Each half of a robot's beak needs a gripping face, so that it holds a 0.5 kg toy at a tip force of some 26 N. One part should serve both jaws.

In the jaw's frame, with its pivot at the origin and z toward the tip:

- The jaws meet in the plane y = -30. Each jaw's flat mouth lies at y = -27.5.
- The mouth's half width is at least 39 at z = 14, 33 at z = 30, 16.8 at z = 66, 15 at z = 70 and 12 at z = 86.
- Both sides of the jaw have a notch from z = 30 to 68, 9 high from the mouth and 6 deep. Its ends slant in by 4 toward the top. Over that height the jaw's sides lean in, by some 1.4 at z = 34 and 0.7 at z = 64.
- The part is fixed for good, and shows as a dark edge.
- Toys may be smooth, wet or soft.
- Needed: 200 a year.

Grip on smooth toys calls for rubber, and the shape is simple enough for a two-part press mould. It parts at the back of the sole. Since the outline follows the narrower jaw at every station, a single mould serves both.

The sole is 2.45 mm thick. It fills the space down to the meeting plane but for 0.05 mm, so two shut jaws leave 0.1 mm between their soles as drawn. Glue and moulding tolerance can use up more than that: the soles then meet first at the rear, and hold the tips open by up to five times the excess. Toys are far thicker than this. It runs from z = 14 to 85 and stays 1.2 mm inside the jaw's edge at the sides and 1 mm at the tip, which protects it from peeling.

Ten cross grooves, 1.5 mm wide and 0.75 mm deep at a pitch of 6 mm, give edges that hold against a pull out of the beak and let water escape.

On each side a lug fills the notch, up to 1.2 mm below the jaw's surface at the mouth. Its outer face is upright while the jaw's side leans in, so at the top it lies only 0.5 mm below the narrower jaw's surface at the front, and stands 0.2 mm proud at the rear. The lugs locate the insert while the glue sets and keep it from sliding forward under load. Five upright grooves divide each lug's visible face.

The part in FreeCAD (millimetres):

```python
"""Grip insert."""

import FreeCAD as App
import Part
from FreeCAD import Vector

PIVOT_Y = 30
JAW_W = 78
LIP = 2.5
UPPER_JAW_ROWS = [(3, 39, 0, 38.5, 7, 31), (14, 39, -2, 37, 5.5, 26), (30, 33, -9, 30, 2, 22), (66, 16.8, -16, 16, -6, 14.5), (70, 15, -17, 14.5, -9, 11), (86, 12, -25, 11.5, -23, 9)]
NOTCH = (30, 68)
NOTCH_H = 9
NOTCH_DEPTH = 6
NOTCH_SLANT = 4
GRIP_RIBS = 5

MOUTH = LIP - PIVOT_Y


def polygon(points):
    points = [Vector(*p) for p in points]
    return Part.makePolygon(points + points[:1])


def lip_at(z):
    """Half the width of the upper jaw's lip at this station."""
    for (z0, w0, *_), (z1, w1, *_) in zip(UPPER_JAW_ROWS, UPPER_JAW_ROWS[1:]):
        if z <= z1:
            return w0 + (w1 - w0) * (z - z0) / (z1 - z0)


def notches(*sections):
    """The two side notches, or the lugs that sit in them, through sections of (grown all round, depth under the lip)."""
    (z0, z1), outlines = NOTCH, []
    taper = (lip_at(z1) - lip_at(z0)) / (z1 - z0)
    for grow, depth in sections:
        top = MOUTH + NOTCH_H + grow
        outline = [(MOUTH, z0 - grow), (MOUTH, z1 + grow), (top, z1 + grow - NOTCH_SLANT), (top, z0 - grow + NOTCH_SLANT)]
        outlines.append([(lip_at(z0) + taper * (z - z0) - depth, y, z) for y, z in outline])
    return [Part.makeLoft([polygon([(side * x, y, z) for x, y, z in outline]) for outline in outlines], True, True) for side in (1, -1)]


stations = (14, 30, 70, UPPER_JAW_ROWS[-1][0] - 1)
half = [(lip_at(z) - 1.2, z) for z in stations]
sole = Part.Face(polygon([(x, 0.05 - PIVOT_Y, z) for x, z in half + [(-x, z) for x, z in half[::-1]]]))
grip = sole.extrude(Vector(0, LIP - 0.05, 0))
grip = grip.fuse(notches((0, NOTCH_DEPTH), (0, 1.2))).removeSplitter()

step = (NOTCH[1] - NOTCH[0]) / (GRIP_RIBS + 1)
grooves = [(lip_at(z) - 1.2, z) for z in (NOTCH[0] + step * k for k in range(1, GRIP_RIBS + 1))]
rods = [Part.makeCylinder(3 / 2, NOTCH_H - 2, Vector(x, MOUTH + 2, z), Vector(0, 1, 0)) for x, z in grooves]
rods += [rod.mirror(Vector(0, 0, 0), Vector(1, 0, 0)) for rod in rods]
slots = [Part.makeBox(2 * JAW_W, 0.8, 1.5, Vector(-JAW_W, -PIVOT_Y, z - 1.5 / 2)) for z in range(24, 82, 6)]
grip = grip.cut(rods + slots)

result = grip
Part.show(result)
```
